A 30 × 62 × 16 ball bearing at the rear of a servo motor must slide lengthwise by about 0.25 mm as the motor warms, yet stay closely guided under 765 N. Its aluminium bracket has a 68 H6 bore, 18.5 mm deep to a shoulder, and reaches about 105 °C; behind the bearing, a wave washer of 61 mm outside diameter needs 2 mm of that depth. What is wanted is the part between bearing and bracket, 3,000 times a year.

Bare aluminium would open round the bearing by about 0.05 mm at 105 °C, and the sliding ring would wear it. A steel sleeve gives it a harder track and cuts the opening to about 0.02 mm: steel grows with the bearing, but the warm bracket squeezes the sleeve less, so its bore springs open a little. It is turned from C45 tube.

The outside is 68.1 mm, for a 0.1 mm shrink fit. The bracket outgrows steel by about 0.0007 mm/K, so 85 K takes 0.06 mm; even with the tolerances against it, about 0.01 mm of grip is left.

Length is 18 mm: 16 mm for the bearing and 2 mm for the washer, which is guided in the same bore. The wall is 3 mm. Shrinking closes the bore unevenly, so it is finished to 62.01 mm only after the sleeve is in the bracket. Chamfers of 0.6 mm lead sleeve and bearing in.

The part in CadQuery (millimetres):

```python
"""Bearing liner."""

import cadquery as cq

LEAD = 0.6  # lead-in chamfers
REAR_BEARING = (30, 62, 16)
LINER_SEAT_D, LINER_SHRINK, LINER_PLAY = 68, 0.1, 0.01  # the rear bearing floats in a steel liner, whose bore is sized last, after it is shrunk in
WAVE_GAP = 2
LINER_L = REAR_BEARING[2] + WAVE_GAP


def chamfered_ring(inner, outer, length, edge=LEAD):
    a, b = inner / 2, outer / 2
    return [(a + edge, 0), (b - edge, 0), (b, edge), (b, length - edge), (b - edge, length), (a + edge, length), (a, length - edge), (a, edge)]


BEARING_LINER = chamfered_ring(REAR_BEARING[1] + LINER_PLAY, LINER_SEAT_D + LINER_SHRINK, LINER_L)

liner = cq.Workplane("XZ").polyline(BEARING_LINER).close().revolve(360, (0, 0, 0), (0, 1, 0))

result = liner
```
